A geared motor of about 51 kg hangs from this piece, which stands on four 32 mm bars that reach out from a press frame. From the gearbox's axis, the bars lie at (64, ±101) and (−38, ±101) mm, each with a 20 mm spigot, 5 high, and an M12 thread in its end; the gearbox has a 130 mm pilot, 15 high, and 11 mm holes on a 185 mm circle at 45°, with M10 screws put in from its side. The load is 575 N·m and 9 kN across the axis, a coupling begins 33 mm in front of the gearbox's face, and the room is 100 mm to each side, 230 up and 135 down; 2,400 are needed yearly, for a place that is washed down.

A flat outline with one large bore is laser-cut from S235, then nickel-plated against the wash water. It is 15 mm thick. Steel suits the M10 threads, which have under 13 mm to hold in. At 25 kN each, the four screws keep 4 × 25,000 × 0.15 × 0.0925 = 1,390 N·m by friction, against 575.

The laser's edge is too rough to locate anything. The 130 mm bore and the four 20 mm seats are therefore cut in one set-up, which ties the gearbox's axis to the bars. The seats are 5.5 mm deep, so each bar stands on its shoulder and not on its spigot's end. Behind them, 13.5 mm holes pass the M12 screws.

The outline is 160 × 238 mm, which carries the bars' full shoulders. Its corners are cut off by 34 mm on one side and 11 on the other.

The model, in CadQuery:

```python
"""Mounting plate."""

import cadquery as cq

EDGE = 0.3  # chamfer at the mouth of a hole, and on cut edges that a hand meets
LEAD_IN = 0.6  # chamfer of the bore's mouth, where the gearbox's pilot enters
OUTPUT_PILOT_D = 130
MOUNT_T = 15
MOUNT_W = 160
MOUNT_H = 238
MOUNT_EDGE = 1
NEAR_CORNER, FAR_CORNER, BAR_SHIFT = 34, 11, 13
BARS = [(BAR_SHIFT + 51 * side, 101 * level) for level in (1, -1) for side in (-1, 1)]
BAR_SPIGOT_D = 20
BAR_SPIGOT_L = 5
BAR_HOLE_D = 13.5
MOUNT_THREAD_D = 10

plate = (
    cq.Workplane("XY")
    .box(MOUNT_W, MOUNT_H, MOUNT_T, centered=(True, True, False))
    .translate((0, 0, -MOUNT_T))
    .edges("|Z and <X").chamfer(NEAR_CORNER)
    .edges("|Z and >X").edges("|Z").chamfer(FAR_CORNER)
    if False
    else cq.Workplane("XY")
    .moveTo(MOUNT_W / 2, -MOUNT_H / 2 + FAR_CORNER)
    .lineTo(MOUNT_W / 2, MOUNT_H / 2 - FAR_CORNER)
    .lineTo(MOUNT_W / 2 - FAR_CORNER, MOUNT_H / 2)
    .lineTo(-MOUNT_W / 2 + NEAR_CORNER, MOUNT_H / 2)
    .lineTo(-MOUNT_W / 2, MOUNT_H / 2 - NEAR_CORNER)
    .lineTo(-MOUNT_W / 2, -MOUNT_H / 2 + NEAR_CORNER)
    .lineTo(-MOUNT_W / 2 + NEAR_CORNER, -MOUNT_H / 2)
    .lineTo(MOUNT_W / 2 - FAR_CORNER, -MOUNT_H / 2)
    .close()
    .extrude(-MOUNT_T)
    .faces(">Z").edges().chamfer(MOUNT_EDGE)
)

plate = (
    plate
    .faces(">Z").workplane(origin=(0, 0, 0))
    .hole(OUTPUT_PILOT_D)
    .faces(">Z").edges("%CIRCLE").chamfer(LEAD_IN)
    .faces(">Z").workplane(origin=(0, 0, 0))
    .pushPoints(BARS)
    .cskHole(BAR_HOLE_D, BAR_HOLE_D + 2 * EDGE, 90)
    .faces("<Z").workplane(origin=(0, 0, -MOUNT_T))
    .pushPoints(BARS)
    .hole(BAR_SPIGOT_D, BAR_SPIGOT_L + 0.5)
    .faces("<Z").edges().chamfer(EDGE)
    .faces(">Z").workplane(origin=(0, 0, 0))
    .polarArray(92.5, 45, 360, 4)
    .cskHole(MOUNT_THREAD_D, MOUNT_THREAD_D + 2 * EDGE, 90)
)

result = plate
```
